A router's drive motor stands on a mount behind a 6 mm frame plate; the bearing block of the screw that it turns sits in front. The screws that hold them have play, so the two need something to bring them onto one axis.

Measured from the plate's front face, along the screw's axis:

- the bearing block has a 36 mm recess, 2.5 mm deep, open toward the plate;
- the plate has a 37 mm opening;
- the mount has a 36 mm recess, 3 mm deep, open toward the plate.

A locknut 23 mm across turns on the axis through this space. Block and mount must clamp hard on the plate, not on your part. It only locates, since friction between the clamped faces carries the load. Workshop air, some dust. Quantity: 50 a year.

Two recesses of the same bore call for one straight cylinder that reaches into both. Turned in one pass, it has a single diameter, so the recesses share an axis to within its play.

The outside is 35.96 mm, 0.04 mm under the recesses: it slides in by hand and holds the motor close to the screw's line. In the plate's 37 mm opening it is free, so the plate has no say in the alignment.

Recesses and plate give 2.5 + 6 + 3 = 11.5 mm. The ring is 11 mm long, and the last 0.5 mm makes sure that block and mount close on the plate. Its 25 mm bore clears the locknut by 1 mm all round and leaves a stiff wall of 5.5 mm.

Free-cutting steel turns cleanly to size. Blackening and oil protect it with hardly any build-up on the fit. The outer edges have 0.3 mm chamfers to start it in the recesses.

CAD program (CadQuery, mm):

```python
"""Centring ring. Reaches through the rear plate from the fixed block's recess into the servo mount's, so that motor and screw line up.

z = 0 is its end on the floor of the block's recess, 2.5 mm in front of the plate's front face; z runs toward the motor.
"""

import cadquery as cq

EDGE = 0.3
RUN = 0.04
FRAME_T = 6
PILOT_D = 36
PILOT_BORE = 25
PILOT_GRIP = 2.5


result = (
    cq.Workplane("XY")
    .circle((PILOT_D - RUN) / 2)
    .extrude(FRAME_T + 2 * PILOT_GRIP)
    .edges("%CIRCLE")
    .chamfer(EDGE)
    .cut(cq.Workplane("XY").circle(PILOT_BORE / 2).extrude(FRAME_T + 2 * PILOT_GRIP))
)
```
